- Ties the two height posts of a table together, so that they slide as one and don't rack.
- Datum: midway between the posts, on their front faces, level with a clamp stud.
- Posts: 23.8 mm square, centred 275 mm either side.
- The M8 clamp stud runs lengthways through each post at datum height, on the post's centre line. Any fixing through the post must miss it.
- Swinging plates start at each post's outer face, 286.9 mm from the datum, and must never be touched.
- The posts slide in sleeves whose upper ends come within 25 mm below the datum. If the locking pins are out, this piece should stop the posts from dropping through.
- Load: about 24 Nm of bending at each end.
- Yearly need: 20,000.

The stud crosses each post just where the brace wants its fixing, so I put one M6 screw above it and one below, 20 mm apart. That leaves 3 mm between stud and screw. 24 Nm over 20 mm is 1.2 kN a screw, and in 1.52 mm sheet the bearing is 1,200/(6 × 1.52) = 132 MPa. The clamped joint's friction takes part of that.

The piece is DC01, blanked with its 6.6 mm holes and folded once. The web is 38 mm high, which puts its lower edge 19 mm below the datum, 6 mm above the sleeves, so it lands on them if the posts drop. A 16 mm flange along the top points back between the posts and stiffens the long span; it ends 3.4 mm short of each post.

The end tabs lie flat on the posts and stop 1 mm short of the swinging plates.

The model, in FreeCAD:

```python
"""Upper brace."""

import FreeCAD as App
import Part
from FreeCAD import Vector
import math

INCH = 25.4
GAUGE_16 = 1.52
M6_HOLE = 6.6
FRAME_X = 275
POST = INCH * 15 / 16
QUADRANT_X = FRAME_X + POST / 2
UPPER_T, UPPER_H, UPPER_FLANGE, UPPER_PITCH, UPPER_END_GAP = GAUGE_16, 38, 16, 20, 1
UPPER_L = 2 * (QUADRANT_X - UPPER_END_GAP)  # its ends clear the swinging plates
LEG_W = INCH * 9 / 8
BETWEEN_LEGS = 2 * FRAME_X - LEG_W - 2


t = UPPER_T
top = UPPER_H / 2
x = -BETWEEN_LEGS / 2

# Flange and bend; the inside radius is one thickness
bend_y, bend_z = t, top - 2 * t
c = math.cos(math.radians(45))
outer = Part.Arc(
    Vector(x, -t, bend_z),
    Vector(x, bend_y - 2 * t * c, bend_z + 2 * t * c),
    Vector(x, bend_y, top),
)
inner = Part.Arc(
    Vector(x, bend_y, top - t),
    Vector(x, bend_y - t * c, bend_z + t * c),
    Vector(x, 0, bend_z),
)
tip = UPPER_FLANGE - t
section = Part.Wire([
    outer.toShape(),
    Part.makeLine(Vector(x, bend_y, top), Vector(x, tip, top)),
    Part.makeLine(Vector(x, tip, top), Vector(x, tip, top - t)),
    Part.makeLine(Vector(x, tip, top - t), Vector(x, bend_y, top - t)),
    inner.toShape(),
    Part.makeLine(Vector(x, 0, bend_z), Vector(x, -t, bend_z)),
])
flange = Part.Face(section).extrude(Vector(BETWEEN_LEGS, 0, 0))

# Plate with rounded corners and the holes for the post screws
plate = Part.makeBox(UPPER_L, t, UPPER_H - 2 * t, Vector(-UPPER_L / 2, -t, -UPPER_H / 2))
corners = [e for e in plate.Edges if e.BoundBox.YLength > t / 2]
plate = plate.makeFillet(t, corners)
holes = [
    Part.makeCylinder(M6_HOLE / 2, 3 * t, Vector(hx, -2 * t, hz), Vector(0, 1, 0))
    for hx in (-FRAME_X, FRAME_X)
    for hz in (-UPPER_PITCH / 2, UPPER_PITCH / 2)
]
plate = plate.cut(holes)

result = plate.fuse(flange).removeSplitter()
Part.show(result)
```
